The driven rotor of our booster needs a hub at each end, one design for both, 400 a year. At one end it carries the timing gear's rim, at the other an oil splash disc.

Datum: the bearing's inner ring, whose face is 70 across. From there the shaft is 49.99 in diameter and 47 long. Its key, 14 x 9 x 36, is centred at 24 and stands 3.5 proud. A 66 mm washer with an M16 screw in the shaft's end must clamp the hub against the bearing.

A fixed ring and its screw heads surround the bearing up to 15 from the datum, from 45 radius outward. The gear rim has a 72 bore in a 10 mm web that starts at 31, and a recess of 112 from 17 to 31. Five M8 x 25 screws on a 91 circle clamp it over 1.6 washers; the rim is turned on the hub to time the rotors. The disc's bore is 72.3, with the same screws' circle. Rated torque is 36 N·m.

Three steps do the work. A 66 mm neck rests on the bearing's inner ring and reaches 17, past the fixed screw heads. A 110 flange from 17 to 31 fits inside the rim's recess and gives it a face. A pilot of 71.99 centres the rim or the disc.

The hub is 49 long on a 47 mm seat. The 2 mm it stands proud lets the end washer clamp the hub and not the shaft.

C45 bar is turned, tapped, broached and ground: the bore and pilot must run true, or the timing changes through each turn. The keyway reaches 28.8 from the axis, 0.3 over the key. The key sees 36 N·m / 25 mm = 1.4 kN, about 19 MPa on its side.

The 14 mm flange gives the rim screws 13.4 of thread. Friction must carry 36 N·m / 45.5 mm = 0.8 kN, so 1.3 kN of clamp per screw is enough at a friction of 0.12.

The part in CadQuery (millimetres):

```python
"""Hub."""

import cadquery as cq

HUB_BORE = 50
SNUG = 0.01
ABUTMENT_D = 66
HUB_D = 110
HUB_NECK = 17
HUB_FACE = 31
HUB_L = 49
HUB_CIRCLE = 91
PILOT_D = 72
KEY_W = 14
KEYWAY_TO = 28.8


def turned(profile):
    """A solid of revolution about z, from (diameter, z) corners."""
    return (
        cq.Workplane("XZ")
        .polyline([(d / 2, z) for d, z in profile])
        .close()
        .revolve(360, (0, 0, 0), (0, 1, 0))
    )


def hub_section(face):
    """A neck against the bearing, a flange up to face, and a pilot for the disc or gear rim."""
    bore, pilot = HUB_BORE, PILOT_D - SNUG
    return [(bore, 1), (bore + 2, 0), (ABUTMENT_D, 0), (ABUTMENT_D, HUB_NECK), (HUB_D, HUB_NECK), (HUB_D, face), (pilot, face),
            (pilot, HUB_L - 0.5), (pilot - 1, HUB_L), (bore + 2, HUB_L), (bore, HUB_L - 1)]


face = HUB_FACE

keyway = cq.Workplane("XY").box(KEYWAY_TO, KEY_W, HUB_L, centered=(False, True, False))

# M8 holes, right through the flange
screws = (
    cq.Workplane("XY", origin=(0, 0, HUB_NECK))
    .polarArray(HUB_CIRCLE / 2, 36, 360, 5)
    .circle(8 / 2)
    .extrude(face - HUB_NECK)
)

result = turned(hub_section(face)).cut(keyway).cut(screws)
```
